Please design the outer cover for one side of a pool robot; the other side takes the same piece, turned round. It hides the track, carries two corner bumpers and stops the folding handle's legs. It carries no drive load.

x is measured from the robot's middle plane, y along it from the centre, z from the pool floor.
- Track and pulleys reach x = 206, and z = 101 at the top; a carrier plate reaches x = 215.5, from z = 52 to 84, with 18 mm eyes round the axles.
- Axle ends: x = 216, y = ±160, z = 55, tapped M5. They shift 1 mm either way in y when a belt is set.
- Two posts end at x = 200, y = ±30, z = 112, each with a 2.8 mm hole.
- The body's lower edge runs from z = 148.5 at y = 0 to 171.5 at y = ±152, then falls to 125.5 at y = ±186.5. Leave a 0.5 mm gap under it.
- Bumpers: three 6 mm barbed pegs each, for a 2.5 mm wall, on a 19 mm radius round y = ±167, z = 61. Each bumper is 64 mm across. A skirt 10 mm deep wraps 100° of its rim, with its middle 50° below level toward the robot's end; the pegs stand 115°, 180° and 245° round from there.
- Handle's legs: their pivot is at z = 190 and slides 42 mm either way from y = 0. With it at y = 0 they come to rest 17° below level, toward either end. They are 40 mm wide at the pivot and 56 mm wide 215 mm out. Their inner side is at x = 213 at the pivot, 223 about 100 mm out and 195 about 205 mm out.

Stay inside x = 275. Sun, chlorine, salt; 20,000 a year.

This is a large visible shell in the sun, so it is ASA, moulded with 2.5 mm walls. Everything that fastens to it points along x, so the mould opens that way and needs no slide.

The face is at x = 228 in the middle and bows back with a 2,100 mm radius, which stiffens it. An upstand follows the body up to its lower edge. The bottom edge, at z = 48, turns inward as far as x = 209 and stiffens the long side, except at a notch about 85 mm long near the middle and at the two axles, where it stops at x = 216 to clear the carrier's eyes.

Four screws hold it. Two sit in deep wells over the posts, on 2.5 mm seats. Two go into the axles, where 15 mm bosses bear on the axle ends. Their holes are 2 mm longer in y than in z, so a belt can be set without forcing the cover.

Each lower corner is cut away for a bumper's skirt and has three 6 mm holes for its pegs. The sloping top is where the handle's legs come to rest.

The part in FreeCAD (millimetres):

```python
"""Side cover."""

import math
import FreeCAD as App
import Part
from FreeCAD import Vector

WALL = 2.5
DRAFT = 1.0
FINE_DRAFT = 0.6  # ribs, bosses and bores
CORNER_R, ROOT_R = 1.2, 0.6  # inside corners between walls, and at the roots of ribs
HULL = [(0, 198, 281, 112, 3), (42, 198, 280, 113, 3), (84, 197, 277, 116, 3), (126, 192, 269, 122, 2), (168, 182, 257, 129, 0), (212, 169, 241, 136, -3)]
WAIST_Z = 160
CROWN_R, BELLY_R, HULL_TOP_R, HULL_LOW_R = 1200, 2400, 36, 28
FENDER_SEAM = [(0, 148), (40, 150), (80, 157), (120, 166), (152, 171)]  # between side cover and body: y, z
FENDER_SEAM_END = [(163, 169), (172, 158), (181, 143), (186, 125)]
FENDER = [(230, 123, (80, 128), (85, 126), 93, 194, 26), (196, 146, (77, 155), (93, 144), 113, 201, 36), (164, 161, (74, 174), (99, 150), 122, 202, 40)]
COVER_X, COVER_R, COVER_IN, COVER_LOW, LEDGE_Y, COVER_EDGE = 228, 2100, 167, 48, 180, 3.5
TRACK_ROOM_X, TRACK_ROOM_Z = 209, 90
COVER_NOTCH = (-28, 56, 54)  # from y, to y, up to z
SKIRT_Y, SKIRT_PROUD = 135, 1.2
COVER_SCREW = (200, 30, 112)
BUMPER_AT = (167, 61)
BUMPER_D = 64
BUMPER_ARC = 100
BUMPER_PEG, BUMPER_PEG_R = 6, 19
AXLE_Y = 160
ROLLER_D = 110
AXLE_HALF = 216
AXLE_TAP = 5
AXLE_Z = ROLLER_D / 2
CARRIER_X = 209
CARRIER_EYE = 18
CARRIER_SHIFT = 1
PX = Vector(1, 0, 0)
NX = Vector(-1, 0, 0)
PY = Vector(0, 1, 0)
PZ = Vector(0, 0, 1)
BOTH = (1, -1)
FAR = 400


def tan(degrees):
    return math.tan(math.radians(degrees))


def polar(r, degrees):
    return r * math.cos(math.radians(degrees)), r * math.sin(math.radians(degrees))


def line(a, b):
    return Part.LineSegment(a, b).toShape()


def arc(a, b, c):
    return Part.Arc(a, b, c).toShape()


def rounding(before, at, after, r):
    """The start, middle and end of the arc that rounds a corner."""
    u, v = (before - at).normalize(), (after - at).normalize()
    half = u.getAngle(v) / 2
    reach = r / math.tan(half)
    return at + u * reach, at + (u + v).normalize() * (r / math.sin(half) - r), at + v * reach


def rod(at, way, d, long, draft=0.0):
    """A boss, pin or hole that starts at a point and narrows by its draft."""
    if draft:
        return Part.makeCone(d / 2, d / 2 - long * tan(draft), long, at, way)
    return Part.makeCylinder(d / 2, long, at, way)


def brick(xs, ys, zs):
    return Part.makeBox(*(abs(b - a) for a, b in (xs, ys, zs)), Vector(min(xs), min(ys), min(zs)))


def pad(at, way, along, long, wide, high, draft=FINE_DRAFT):
    """A drafted pad or pocket on a slot whose length lies along the given direction."""
    def slot(centre, r):
        a, b = centre + along * ((long - wide) / 2), centre - along * ((long - wide) / 2)
        out, side = along * r, way.cross(along) * r
        return Part.Wire([arc(a - side, a + out, a + side), line(a + side, b + side), arc(b + side, b - out, b - side), line(b - side, a - side)])

    if not draft:
        return Part.Face(slot(at, wide / 2)).extrude(way * high)
    return Part.makeLoft([slot(at, wide / 2), slot(at + way * high, wide / 2 - high * tan(draft))], True, True)


def prism(points, deep):
    """A polygon of y, z drawn out along x."""
    corners = [Vector(0, y, z) for y, z in points]
    return Part.Face(Part.makePolygon(corners + corners[:1])).extrude(PX * deep)


def inside_corners(part, where):
    """The edges along which two faces meet in a sharp hollow corner, if their middle is in the right place."""
    corners = []
    for edge in part.Edges:
        middle = edge.valueAt(edge.getParameterByLength(edge.Length / 2))
        if not where(middle):
            continue
        faces = part.ancestorsOfType(edge, Part.Face)
        if len(faces) != 2:
            continue
        a, b = (face.normalAt(*face.Surface.parameter(middle)) for face in faces)
        # beside a hollow corner there is material, beside a proud one there is air
        if a.cross(b).Length > 0.5 and part.isInside(middle + (a - b) * 0.05, 1e-4, False):
            corners.append(edge)
    return corners


def corner(half, high, crown, r, lean, waist):
    """Where a crowned top runs into a leaning flank through a radius: the radius's start, middle and end."""
    z = high - r
    for _ in range(8):
        x = half - (z - waist) * tan(lean) - r * math.hypot(1, tan(lean))
        z = high - crown + math.sqrt((crown - r) ** 2 - x * x)
    top = math.degrees(math.acos(x / (crown - r)))
    return [(x + u, z + v) for u, v in (polar(r, a) for a in (lean, (lean + top) / 2, top))]


def arch(y, half, high, crown, r, lean, waist, way=1):
    """The top of a section from flank to flank, or with way = -1 its bottom."""
    a, b, c = [(x, way * z) for x, z in corner(half, way * high, crown, r, way * lean, way * waist)]
    points = [Vector(way * x, y, z) for x, z in (a, b, c, (0, high), (-c[0], c[1]), (-b[0], b[1]), (-a[0], a[1]))]
    return [arc(*points[k:k + 3]) for k in (0, 2, 4)]


def section(y, half, low, high, crown, belly, r_high, r_low, lean=0, waist=0):
    """A closed section with a crowned top and bottom, straight flanks and round corners."""
    top, bottom = arch(y, half, high, crown, r_high, lean, waist), arch(y, half, low, belly, r_low, lean, waist, -1)
    left = line(top[-1].Vertexes[-1].Point, bottom[0].Vertexes[0].Point)
    right = line(bottom[-1].Vertexes[-1].Point, top[0].Vertexes[0].Point)
    return Part.Wire([*top, left, *bottom, right])


def hull(inset=0.0):
    """The body from nose to nose, its surface moved in by inset."""
    rows = [(-y, *rest) for y, *rest in HULL[:0:-1]] + HULL
    sections = []
    for k, (y, half, top, low, lean) in enumerate(rows):
        a, b = rows[max(k - 1, 0)], rows[min(k + 1, len(rows) - 1)]
        side, roof, belly = (inset * math.hypot(1, (b[i] - a[i]) / (b[0] - a[0])) for i in (1, 2, 3))
        sections.append(section(y, half - side, low + belly, top - roof, CROWN_R - inset, BELLY_R - inset, HULL_TOP_R - inset, HULL_LOW_R - inset, lean, WAIST_Z))
    return Part.makeLoft(sections, True, False, False, 8)


def under_seam():
    """All that lies under the seam between the side covers and the body."""
    half = FENDER_SEAM + FENDER_SEAM_END
    end = half[-1]
    seam = Part.BSplineCurve()
    seam.interpolate([Vector(-FAR, y, z) for y, z in [(-y, z) for y, z in half[:0:-1]] + half])
    rest = Part.makePolygon([Vector(-FAR, y, z) for y, z in (end, (end[0], 0), (-end[0], 0), (-end[0], end[1]))])
    return Part.Face(Part.Wire([seam.toShape(), *rest.Edges])).extrude(PX * 2 * FAR)


def bowed(r):
    """The upright cylinder of the bowed face, its seam turned away from the cover."""
    axis = Vector(COVER_X - COVER_R, 0, -FAR)
    return Part.makeCylinder(r, 2 * FAR, axis).rotated(axis, PZ, 180)


def fender(inset=0.0):
    """The side cover's body, from its bowed face inward."""
    sections = []
    for k, (x, middle, hump, foot, ledge, tip, r) in enumerate(FENDER):
        drop, low = inset * (1.2, 1.1, 1.05)[k], COVER_LOW + inset - 2 * k
        x -= 2 * bool(inset) * (k == 2)
        fall = (foot[1] - ledge) / (LEDGE_Y - foot[0])
        half = [(hump[0] - inset / 4, hump[1] - drop), (foot[0] - inset / 4, foot[1] - drop), (tip - inset, ledge - drop - fall * (tip - inset - LEDGE_Y)), (tip - inset, low)]
        a, b, c, d = [Vector(x, y, z) for y, z in half]
        right = [a, b, *rounding(b, c, d, r - inset), d]
        left = [Vector(p.x, -p.y, p.z) for p in right]
        sections.append(Part.Wire([
            *Part.makePolygon(right[:3]).Edges,
            arc(*right[2:5]),
            *Part.makePolygon([right[4], right[5], left[5], left[4]]).Edges,
            arc(left[4], left[3], left[2]),
            *Part.makePolygon([left[2], left[1], left[0]]).Edges,
            arc(left[0], Vector(x, 0, middle - drop), right[0]),
        ]))
    body = Part.makeLoft(sections, True, False, False, 8).common(bowed(COVER_R - inset))
    front = max(body.Faces, key=lambda face: face.CenterOfMass.x)
    return body.makeFillet(COVER_EDGE - inset, [e for e in front.Edges if e.CenterOfMass.z > COVER_LOW + inset + 1])


def cover_face(y):
    return COVER_X - COVER_R + math.sqrt(COVER_R ** 2 - y * y)


def bumper_point(end, u, v, w):
    """A point in the bumper's frame, on the bowed face with its skirt at the lower corner."""
    y = end * BUMPER_AT[0]
    place = App.Placement(Vector(cover_face(y), y, BUMPER_AT[1]), App.Rotation(PZ, math.degrees(math.asin(y / COVER_R))))
    along = Vector(0, *polar(1, bumper_turn(end)))
    return place.multVec(along * u + PX.cross(along) * v + PX * w)


def bumper_turn(end):
    """The way that a bumper's skirt points at that end, in degrees from +y toward +z."""
    return -90 + end * (90 - BUMPER_ARC / 2)


def bumper_pegs():
    return [polar(BUMPER_PEG_R, a) for a in (115, 180, 245)]


def track_room():
    outline = [(0, 0), (TRACK_ROOM_X, 0), (TRACK_ROOM_X, TRACK_ROOM_Z), (COVER_IN + 5, TRACK_ROOM_Z + 3), (COVER_IN, TRACK_ROOM_Z + 20), (COVER_IN, FAR), (0, FAR)]
    p = [Vector(x, -FAR, z) for x, z in outline]
    a, b = rounding(p[1], p[2], p[3], 8), rounding(p[2], p[3], p[4], 8)
    rest = Part.makePolygon([b[2], p[4], p[5], p[6], p[0], p[1], a[0]])
    return Part.Face(Part.Wire([arc(*a), line(a[2], b[0]), arc(*b), *rest.Edges])).extrude(PY * 2 * FAR)


x, y, z = COVER_SCREW
a, b, top = COVER_NOTCH
hump = FENDER[0][2][0]
upstand = hull().common(brick((COVER_IN - 1, FAR), (-FAR, FAR), (0, FAR))).common(under_seam())
# the step along the lower edge
skirt = brick((COVER_X - 7, FAR), (-SKIRT_Y, SKIRT_Y), (COVER_LOW + 0.2, top - 0.2)).common(bowed(COVER_R + SKIRT_PROUD))

cover = fender().fuse([upstand, skirt]).removeSplitter()
cover = cover.cut(fender(WALL))
cover = cover.cut(hull(WALL))
cover = cover.cut(track_room())
low_edges = inside_corners(cover, lambda p: abs(p.z - COVER_LOW - WALL) < 1)
cover = cover.makeFillet(CORNER_R, [e for e in low_edges if e.Length > SKIRT_Y])  # behind the lower edge
cover = cover.makeFillet(CORNER_R, inside_corners(cover, lambda p: p.z > z and abs(p.y) > hump + WALL))  # where the upstand's wings leave the ledge
cover = cover.cut(prism([(a - 4, COVER_LOW - 5), (a + 4, top), (b - 8, top), (b + 8, COVER_LOW - 5)], FAR))
for s in BOTH:
    centre = (s * BUMPER_AT[0], BUMPER_AT[1])
    sector = [centre, *[(centre[0] + u, centre[1] + v) for u, v in (polar(70, bumper_turn(s) + k * (BUMPER_ARC / 2 + 1)) for k in (-1, 0, 1))]]
    cover = cover.cut(prism(sector, FAR).cut(rod(Vector(0, *centre), PX, BUMPER_D - 9, FAR)))  # room for the bumper's skirt
    cover = cover.cut([rod(bumper_point(s, u, v, -WALL / 2) - PX * 3, PX, BUMPER_PEG, 6) for u, v in bumper_pegs()])
    end, shift = Vector(AXLE_HALF, s * AXLE_Y, AXLE_Z), 2 * CARRIER_SHIFT
    cover = cover.cut(pad(end, NX, PY, CARRIER_EYE + 3 + shift, CARRIER_EYE + 3, AXLE_HALF - CARRIER_X + 1, -DRAFT))
    cover = cover.fuse(pad(end, PX, PY, 15 + shift, 15, cover_face(AXLE_Y) - AXLE_HALF - 1.2, -FINE_DRAFT))  # bears on the axle's end
    cover = cover.cut([pad(end, PX, PY, AXLE_TAP + 0.5 + shift, AXLE_TAP + 0.5, 3, 0), pad(end + PX * 3, PX, PY, 11 + shift, 11, 5, -DRAFT)])
    cover = cover.fuse(rod(Vector(x, s * y, z), PX, 11.4, COVER_X - x - 1, -FINE_DRAFT))
    cover = cover.makeFillet(ROOT_R, inside_corners(cover, lambda p: math.hypot(p.y - s * y, p.z - z) < 7))
    cover = cover.cut([rod(Vector(x, s * y, z), PX, 3.8, WALL), rod(Vector(x + WALL, s * y, z), PX, 7.4, 30, -FINE_DRAFT)])

result = cover
Part.show(result)
```
